Background: the outer face of a cart's drive wheel has an open bore, behind which lie a bearing and the end of a fixed axle. This part closes it.

Requirements, with the hub's outer face as datum:
- The hub has a central bore Ø30; its face is flat out to Ø140.
- Bearing and axle end lie 3 mm below the face and must not be touched.
- The cart's side stands 7 mm outside the face; nothing may project past it.
- It turns with the wheel at up to 143 rpm, and carries no load but knocks and wiping.
- Dust and splashes stay out.
- It is the visible middle of the wheel.
- 400 a year.

With no load to carry, the cap needs only to seal, centre itself and look finished. A small injection tool in ABS pays at this number, because the part is round and opens in one straight pull.

The cap is Ø110 with a flat back, so a wide ring of adhesive seals it to the hub's face without screws. A ring-shaped spigot, Ø29.8, centres it in the 30 mm bore. The spigot is 2.2 mm deep and so stays 0.8 mm clear of the bearing.

The front is a shallow dome, 4.4 mm high, inside a raised ring 3.6 mm high. Both stay well within the 7 mm to the cart's side. The dome is solid, which keeps the back flat for bonding. The price is a thick middle that cools slowly in the mould.

CAD program (OpenSCAD, mm):

```openscad
// Wheel cap. A shallow dome in a raised ring; Z = 0 is the hub's face.

$fn = 240;

GLUE = 0.1;
CAP_R = 55;
CAP_RING_R = 47;
CAP_SPIGOT_R = 15;

r = CAP_SPIGOT_R - GLUE;

// The dome's arc leaves the flat top level and ends at the ring's groove.
flat_r = 3;
top_z = 4.4;
groove_z = 1.8;
dome_w = CAP_RING_R - 0.5 - flat_r;
dome_h = top_z - groove_z;
dome_r = (dome_w * dome_w + dome_h * dome_h) / (2 * dome_h);
dome_angle = asin(dome_w / dome_r);
dome_steps = 32;

module profile() {
    polygon(concat(
        [
            [flat_r, top_z], [0, top_z], [0, 0],
            [r - 2.2, 0], [r - 2, -2.2], [r - 0.4, -2.2], [r, -1.6], [r, 0],
            [CAP_R, 0], [CAP_R, 1], [CAP_R - 0.3, 2], [CAP_R - 1.5, 3],
            [CAP_RING_R + 1.5, 3.6], [CAP_RING_R + 0.5, groove_z],
            [CAP_RING_R - 0.5, groove_z]
        ],
        [
            for (i = [dome_steps - 1 : -1 : 1])
                let (a = dome_angle * i / dome_steps)
                [flat_r + dome_r * sin(a), top_z - dome_r * (1 - cos(a))]
        ]
    ));
}

rotate_extrude() profile();
```
